- Job: close the rear of a frame loader's upper cabinet, leaving its door openings free.
- Datum: x from the cabinet's left side, z from the floor.
- It lies on a welded frame of 30 mm deep steel tubes, whose corners are rounded 5 mm. Cabinet width 1,450; top 1,735, flush with the roof sheet.
- Door openings between the tubes: x 31.5 to 445, z 795 to 1,545; and x 495 to 1,398.5, z 900 to 1,490.
- The doors' outer faces are flush with the tubes. They open outwards to 132 degrees about pivots 23 mm inside the opening's edge and 11 mm deep.
- The lower cabinet ends at z 765 up to x 445, and at z 870 beyond. The upper frame stands on it and must seat on its tubes.
- Load: handling and knocks only. Indoors.
- 20 a year.

The sheet only closes a frame that already carries the load, so 1.5 mm DC01 is enough. It is laser cut in one piece, stitch welded to the tubes and powder coated with them. Above the doors, where the sheet spans open frame, the stitches are made from inside. Beside, between and under the doors it lies wholly on the tubes' outer faces, so there it is stitched from outside, along its edges in the door openings. With a leg of 1.5 mm, these stitches stay over 1 mm clear of a door opened to 132 degrees. One blank, 1,450 x 968 mm, leaves no seams to fill.

Every edge at a door opening stops 5 mm short of the tube's edge. That is where the tube's flat ends and its rounding begins, so the sheet's edge is still backed. It also keeps the sheet out of the doors' way: with its edge level with the tube's, a door opened to 132 degrees would strike it.

The lower edge follows the step of the cabinet below, at z 767 and 872. The 2 mm gap lets the hood seat on its tubes and not on a sheet edge. The strip under the left door is only 23 mm high and hangs from one end, so the blank needs care until it is welded.

The part in CadQuery (millimetres):

```python
"""Hood rear."""

import cadquery as cq

WIDTH, HEIGHT = 1450, 1735
STEP_Z = 765
BASE_TOP = 870
LINTEL_Z = 1545
COLUMN = (445, 495)
TUBE = 50
HOOD_TUBE = 30
SKIN = 1.5
REAR_DOOR_TOP = 1490
H_LEFT = (SKIN, SKIN + HOOD_TUBE)
H_CORNER = (WIDTH - SKIN - TUBE, WIDTH - SKIN)
H_NARROW, H_WIDE = (H_LEFT[1], COLUMN[0]), (COLUMN[1], H_CORNER[0])
H_STEP, H_SILL = ((z, z + HOOD_TUBE) for z in (STEP_Z, BASE_TOP))

bottom, low = STEP_Z + 2, BASE_TOP + 2
corners = [(0, bottom), (COLUMN[0] - 2, bottom), (COLUMN[0] - 2, H_STEP[1] - 5), (H_NARROW[0] - 5, H_STEP[1] - 5), (H_NARROW[0] - 5, LINTEL_Z + 5),
           (COLUMN[0] + 5, LINTEL_Z + 5), (COLUMN[0] + 5, low), (WIDTH, low), (WIDTH, HEIGHT), (0, HEIGHT)]

# Sketched by places in the machine; the piece's origin is its middle.
result = (
    cq.Workplane("XZ", origin=(-WIDTH / 2, SKIN / 2, -(bottom + HEIGHT) / 2))
    .polyline(corners)
    .close()
    .moveTo(H_WIDE[0] - 5, H_SILL[1] - 5)
    .rect(H_WIDE[1] - H_WIDE[0] + 10, REAR_DOOR_TOP - H_SILL[1] + 10, centered=False)
    .extrude(SKIN)
)
```
